- Lies on a row of eight battery cells and keeps their live links apart. Sizes in mm from the row's centre and the cells' tops.
- Cells stand 50.5 apart along the row, between end plates 416.5 apart. Each may shift 2.5 either way.
- Poles: 16 in diameter, 48.5 to each side of the centre line, rising to 2.6.
- Vents: 20 along the row × 25.6 across, on the centre line. Hot gas must get out.
- Seven links, 72.5 × 26, lie on the poles, four on one side and three on the other. A hump in the middle of each rises to 9.6. Sense wires leave them toward the middle.
- The two poles left over, at the row's ends, carry terminal bars that rise to 18.5.
- A metal bracket, 48 wide, runs along the centre line with its underside at 2. It has a window over each vent, and slots for cable ties in its sides, from 8 to 10. If the module is turned over, the cells press the carrier against it with 8 × 1.95 kg × 9.81 = 153 N.
- Two links in line differ by two cells, 6.4 V, with very high short-circuit current.
- Yearly need: 9,000.

Sixteen pole openings, eight vents and a fence round each link are one moulding in PC-ABS. It shrinks little, which keeps the openings on their pitch over 415 mm. The V0 grade suits a place beside cell vents.

- **Plate:** 415.5 × 158 × 2 mm. It fills the height under the bracket and has 1 mm of play between the end plates.
- **Pole slots:** 22 × 17 mm, so a pole can move 2.5 mm either way with 0.5 mm left.
- **Vent windows:** 27 × 28 mm. They leave the whole vent open when a cell has shifted.
- **Fences:** 9 mm high, 78.5 × 27 mm inside. They stand 6.4 mm above the links' flat ends, so a short loose screw or wire end does not bridge them, and 1.4 mm above the links' humps. Fences of 5 mm would end 2.6 mm below the humps: a straight tool or bolt over 100 mm long, such as the M6 × 130 bolts that hold the row down, could then lie across two humps and short two cells. The terminal bars stand higher still, so the row must also be covered with an insulating sheet while long tools or bolts are handled over it. A 44 mm gap toward the middle lets the sense wires out.
- **Two long ribs:** guide the bracket, with 0.25 mm on each side. They are only 5 mm high, and so end 1 mm below the bracket's tie slots.
- **Ribs:** 1.4 mm thick to limit sink marks, with 1° draft and R0.5 at the root.

The part in CadQuery (millimetres):

```python
"""Link carrier. Lies between a row's end plates, under the top bracket. It fences each link from the next; the poles stand in slots, free to move along the row."""

import cadquery as cq

FILM = 0.5
DRAFT, ROOT_R = 1, 0.5  # of the moulded ribs
CELL_L = 160
CELL_T = 50
CELLS = 8
POLE_PITCH = 97
POLE_D = 16
VENT_L = 25.6
VENT_W = 20
CELL_PITCH = CELL_T + FILM
ROW_X, ROW_Y = -33, 83
ROW_L = CELLS * CELL_PITCH - FILM
CELL_XS = [ROW_X + (k - (CELLS - 1) / 2) * CELL_PITCH for k in range(CELLS)]
INNER_POLE_Y, OUTER_POLE_Y = ROW_Y - POLE_PITCH / 2, ROW_Y + POLE_PITCH / 2
PAD_GAP = 6.5
CELL_DRIFT = 2.5  # how far scatter and swelling may move an end cell, either way
CARRIER_T, FENCE_T, FENCE_H, FENCE_GAP, CARRIER_PLAY = 2, 1.4, 9, 44, 1  # the fences stand above the links' humps
RIB_H = 5  # the long ribs end below the tie slots in the bracket's sides
END_T = 12
END_SPAN = ROW_L + 2 * PAD_GAP + END_T
BRACKET_W = 48
LINK_W = 26
LINK_END = 11
LINKS = [(x + CELL_PITCH / 2, INNER_POLE_Y if k % 2 else OUTER_POLE_Y) for k, x in enumerate(CELL_XS[:-1])]  # counted, like ROW_X and ROW_Y, from the middle of the module


def vent_windows():
    return (
        cq.Workplane("XY")
        .pushPoints([(x - ROW_X, 0) for x in CELL_XS])
        .rect(VENT_W + 2 + 2 * CELL_DRIFT, VENT_L + 2.4)
        .extrude(CARRIER_T)
        .edges("|Z")
        .fillet(3)
    )


def link_fence():
    """Round a link; open on its side -y for the sense wires."""
    length, width = CELL_PITCH + 2 * (LINK_END + CELL_DRIFT) + CARRIER_PLAY, LINK_W + CARRIER_PLAY
    inside = cq.Sketch().rect(length, width).vertices().fillet(FENCE_T).reset()
    gap_ends = cq.selectors.BoxSelector((-FENCE_GAP / 2 - 1, -width, -1), (FENCE_GAP / 2 + 1, 0, 1))
    return (
        cq.Sketch()
        .rect(length + 2 * FENCE_T, width + 2 * FENCE_T)
        .vertices()
        .fillet(2 * FENCE_T)
        .reset()
        .face(inside, mode="s")
        .reset()
        .push([(0, -width / 2)])
        .rect(FENCE_GAP, width, mode="s")
        .reset()
        .vertices(gap_ends)
        .fillet(ROOT_R)
        .reset()
    )


length, width = END_SPAN - END_T - CARRIER_PLAY, CELL_L - 2
carrier = (
    cq.Workplane("XY")
    .box(length, width, CARRIER_T, centered=(True, True, False))
    .edges("|Z")
    .fillet(4)
)

fence = cq.Workplane("XY", origin=(0, 0, CARRIER_T)).placeSketch(link_fence()).extrude(FENCE_H, taper=DRAFT)
for x, y in LINKS:
    turned = fence.rotate((0, 0, 0), (0, 0, 1), 180) if y < ROW_Y else fence
    carrier = carrier.union(turned.translate((x - ROW_X, y - ROW_Y, 0)))

ribs = (
    cq.Workplane("XY", origin=(0, 0, CARRIER_T))
    .rarray(1, BRACKET_W + CARRIER_PLAY / 2 + FENCE_T, 1, 2)
    .slot2D(ROW_L - 10, FENCE_T)
    .extrude(RIB_H, taper=DRAFT)
)
carrier = carrier.union(ribs)

# The edges where the ribs rise from the sheet
roots = cq.selectors.BoxSelector(
    (-length / 2 + 5, -width / 2 + 5, CARRIER_T - 0.01),
    (length / 2 - 5, width / 2 - 5, CARRIER_T + 0.01),
    boundingbox=True,
)
carrier = carrier.edges(roots).fillet(ROOT_R)

carrier = carrier.cut(vent_windows())
pole_slots = (
    cq.Workplane("XY")
    .rarray(CELL_PITCH, POLE_PITCH, CELLS, 2)
    .slot2D(2 * CELL_DRIFT + POLE_D + CARRIER_PLAY, POLE_D + CARRIER_PLAY)
    .extrude(CARRIER_T)
)
carrier = carrier.cut(pole_slots)

result = carrier
```
